Each lift cylinder of our stacker stands outside its mast channel, where racks and pallets could hit it. I need a shield for it, one per side, 400 a year.

Measure y outward from the truck's centreline, x forward from the mast's front face and z from the floor. The channel's back is at y 325 and the chassis side at y 400; finish flush with that. The cylinder is 55 mm in diameter with its axis at x -42, y 361. Cover it in front and outside from z 80 to at least z 650. Below z 80 a support leg fills the space behind x -10, out to y 370.

The cylinder's foot plate, at z 203 to 222, is carried by the channel and by your part, which is itself welded to the channel's back and has nothing under it. Of its 19 kN thrust, about 10 kN comes to you. A 14 mm hose fitting points forward from the cylinder's axis at z 184.

The shield has to close two sides of the cylinder and also hold the outer edge of its foot plate. An angle section does both with no fold and no seam.

I use S235 angle, 75 x 75 mm with a 6 mm wall, sawn to 620 mm and with one leg cut down to 64 mm, as 75 x 64 is not rolled. Its inside corner has a 9 mm radius. The foot plate fills the 69 mm between the channel's back and the 64 mm leg, so a square corner would catch on that radius and hold the plate 9 mm off the 75 mm leg. I'm asking the plate's designer for a 10 mm chamfer on that corner, which clears the radius by 1 mm. The 75 mm leg reaches from the channel's back to the chassis side, and the 64 mm leg runs back past the cylinder's axis. That leaves 8.5 mm in front of the barrel and 5.5 mm outside it. The lower end stands free, so the 10 kN crosses the 75 mm leg to its weld on the channel. If only 150 mm of the leg's height carried it, that would be 11 MPa in shear and, with a lever of 72 mm, 32 MPa in bending. Both are low for S235; the wall is there for knocks and for welding.

The hose passes through a 24 mm hole. A second hole sits at the same distance from the other end. Turned end for end, the same piece then fits the opposite side, and the spare hole does no harm.

The model, in build123d:

```python
"""Mast wing. The angle that shields a cylinder; a hose hole near each end lets one piece serve both sides.

The origin is on the mast's front face (x 0), at the chassis side (the brief's y 400) and at mid-length (the brief's z 370)."""

from build123d import *

UP = (0, 0, 1)
AFT = (-1, 0, 0)
SIDES = (-1, 1)
ON_BASE = (Align.CENTER, Align.CENTER, Align.MIN)
HALF = 400
HOSE_Z = 184
OUTER_Y = 325
WING_W, WING_WALL, WING_Z = 64, 6, (60, 680)
WING_ROOT_R = 9  # inside corner of the rolled angle; the foot plate needs a 10 mm chamfer to clear it
RAM_Y = 361


def at(x, y, z, way=UP):
    """The place of a round part whose own z points along way."""
    return Location(Plane((x, y, z), x_dir=(0, 1, 0) if abs(way[0]) > 0.9 else Vector(1, 0, 0) - Vector(way) * way[0], z_dir=way))


def outline(points, plane=Plane.XY, blend=fillet):
    """A face through (u, v) corners; a third number rounds that corner."""
    with BuildSketch() as sketch:
        Polygon(*[p[:2] for p in points], align=None)
        for p in points:
            if len(p) > 2:
                blend(sketch.vertices().sort_by_distance((*p[:2], 0))[0], p[2])
    face = sketch.face()
    return plane * (face if face.normal_at().Z > 0 else -face)


def bosses(d, spots, way, length, mode=Mode.ADD):
    with Locations(*[at(*p, way) for p in spots]):
        Cylinder(d / 2, length, align=ON_BASE, mode=mode)


def holes(d, spots, way, depth):
    bosses(d, spots, way, depth, Mode.SUBTRACT)


span, length = HALF - OUTER_Y, WING_Z[1] - WING_Z[0]
with BuildPart() as wing:
    extrude(outline([(0, 0), (0, -span), (-WING_WALL, -span), (-WING_WALL, -WING_WALL, WING_ROOT_R), (-WING_W, -WING_WALL), (-WING_W, 0)]), length / 2, both=True)
    holes(24, [(0, RAM_Y - HALF, s * (sum(WING_Z) / 2 - HOSE_Z)) for s in SIDES], AFT, WING_WALL)

result = wing.part
```
